A robot reducer turns because its hard steel discs roll along a ring of small loose parts. This is one of them, and the reducer holds 40, so 2,000,000 are needed a year.

- Seat: a half-round groove of 4.00 mm diameter, 18.4 mm long, closed at both ends by flat bearing rings. The part must turn freely in it.
- Discs: two, side by side, of 60 HRC, each touching with a flank 8 mm wide.
- Load from one disc: about 240 N at most at rated torque if every groove is true, five times that in an emergency stop.
- Play between groove, part and disc: 0.002 mm on average. Groove sizes and positions vary by more than that from one housing to the next.
- Greased; pushed in endwise by hand or tool.

A part that rolls between a groove and a hard flank wants to be a plain cylinder, and a plain cylinder can be ground centreless at two million a year. It is cropped from 100Cr6 wire and squared in one blow, then hardened to 61 HRC to match the discs.

The middle size is 3.998 mm, which gives the 0.002 mm of play. No single size suits every housing, so the pins are sorted in steps of 0.001 mm and each housing gets the grade that fits it. That costs less than holding every groove to the same accuracy.

At 18.2 mm long, the pin has 0.2 mm of end play between the rings and cannot jam. Both ends are ground, and a 0.3 mm radius on each edge helps it enter the groove without scraping.

The part in build123d (millimetres):

```python
"""Ring pin."""

from build123d import *

PIN_D, PIN_L, PIN_EDGE = 4, 18.2, 0.3
PIN_PLAY = 0.002  # of the middle grade; the pins are sorted in steps of 0.001, and matched to case and discs
BASE = (Align.CENTER, Align.CENTER, Align.MIN)

with BuildPart() as pin:
    Cylinder((PIN_D - PIN_PLAY) / 2, PIN_L, align=BASE)
    fillet(pin.edges().filter_by(GeomType.CIRCLE), PIN_EDGE)

result = pin.part
```
